A quartz boat with up to 1.4 kg of wafers is set by hand on a lifting table, and needs a guide along each side of its foot, which is 70 wide and 143 long and touches only with its two end plates, each 4.5 thick. From the middle of the seat and the table's top, each guiding face lies 35.3 to the side, M3 threads go through the 8 mm table at 43 to the side and 55 to front and rear, the table ends at 55 to the side and 95 to front and rear, and the boat's end plates curve outward from 11.4 up, to rise at 35° over the guides. The boat comes back at up to 70 °C and may be put down 3 mm off its place, traces of dilute acid and ammonia come with it, and 80 guides are needed a year.

Since the boat touches only at its two ends, the guide must reach past both: 166 long, it overlaps the 143 foot by 11.5 at each end. With 0.6 of play in all, the boat can then turn by no more than 0.6 / 143, about 0.24°.

PVDF takes a boat at 70 °C as well as the acid and ammonia, and is softer than quartz, so it doesn't chip the foot. The guide is a straight milled bar, 12.5 thick and 13 high.

The top 5 of its face lean back at 30°, which gives 2.9 of lead-in for a boat put down off its place. The slope also keeps the guide's top edge about 2.6 clear of the end plates where they curve outward.

Two M3 screws hold it, with heads sunk in counterbores 4 deep. They sit 7.7 behind the face, midway between lead-in and back, so about 1.55 of wall is left on either side of each counterbore.

The model, in build123d:

```python
"""Boat rail."""

import math
from dataclasses import dataclass
from build123d import *

X, Y, Z, ORIGIN = Vector(1, 0, 0), Vector(0, 1, 0), Vector(0, 0, 1), Vector(0, 0, 0)
MID = Align.CENTER
MIN = Align.MIN
ABOVE = (MID, MID, MIN)
CUT = Mode.SUBTRACT


def tan(degrees):
    return math.tan(math.radians(degrees))


def row(count, pitch, middle=0):
    return [middle + (k - (count - 1) / 2) * pitch for k in range(count)]


CAP = "Cap screw"
FLAT = "Countersunk screw"
CLEARANCE = {3: 3.4, 4: 4.5, 5: 5.5, 6: 6.6, 8: 9}
COUNTERBORE = {3: 6.5, 4: 8, 5: 10, 6: 11, 8: 17}
FLAT_HEAD = 2.24  # times the thread's diameter


@dataclass
class Bolts:
    """A set of like screws. The points lie on the face of the tapped piece, and way is where the screws point."""
    kind: str
    d: int
    length: float
    grip: float  # what is clamped under the head
    way: Vector
    points: list
    sink: float = 0  # depth of the counterbore
    through: float = 0  # thickness of a piece that is tapped right through


NEST_LEAD = 5
GUIDE_FLANK = 30  # of the lead-ins that guide a carrier down
TABLE_T = 8
BOAT_BLOCK_H, BOAT_BLOCK_T, BOAT_LEAD, BOAT_SCREW_IN, BOAT_GRIP = 13, 12.5, NEST_LEAD, 7.7, 9
BOAT_RAIL_L = 166
BOAT_RAIL_HOLES = 110


def facing(point, way, x_dir=None):
    """A place whose z axis points along way."""
    return Plane(point, x_dir=x_dir or (Y if abs(Vector(way).X) > 0.5 else X), z_dir=way).location


def bore(points, way, d, depth):
    with Locations(*[facing(p, way) for p in points]):
        Cylinder(d / 2, depth, align=ABOVE, mode=CUT)


def clearance_holes(origin, *sets):
    for b in sets:
        seats = [p - origin - b.way * b.grip for p in b.points]
        bore(seats, b.way, CLEARANCE[b.d], b.grip)
        if b.sink:
            bore(seats, -b.way, COUNTERBORE[b.d], b.sink)
        if b.kind == FLAT:
            with Locations(*[facing(p, b.way) for p in seats]):
                Cone(FLAT_HEAD * b.d / 2, b.d / 2, (FLAT_HEAD - 1) * b.d / 2, align=ABOVE, mode=CUT)


def boat_screws(spacing):
    return Bolts(CAP, 3, 16, BOAT_GRIP, -Z, [Vector(x, BOAT_SCREW_IN) for x in row(2, spacing)], sink=BOAT_BLOCK_H - BOAT_GRIP, through=TABLE_T)


def locating_block(length, thick, high, lead):
    """A bar along x whose face y = 0 locates a carrier, with a lead-in above it."""
    with BuildPart() as block:
        with BuildSketch(Plane.YZ):
            Polygon((0, 0), (thick, 0), (thick, high), (lead * tan(GUIDE_FLANK), high), (0, high - lead), align=None)
        extrude(amount=length / 2, both=True)
    return block.part


length = BOAT_RAIL_L
spacing = BOAT_RAIL_HOLES

with BuildPart() as block:
    add(locating_block(length, BOAT_BLOCK_T, BOAT_BLOCK_H, BOAT_LEAD))
    clearance_holes(ORIGIN, boat_screws(spacing))

result = block.part
```
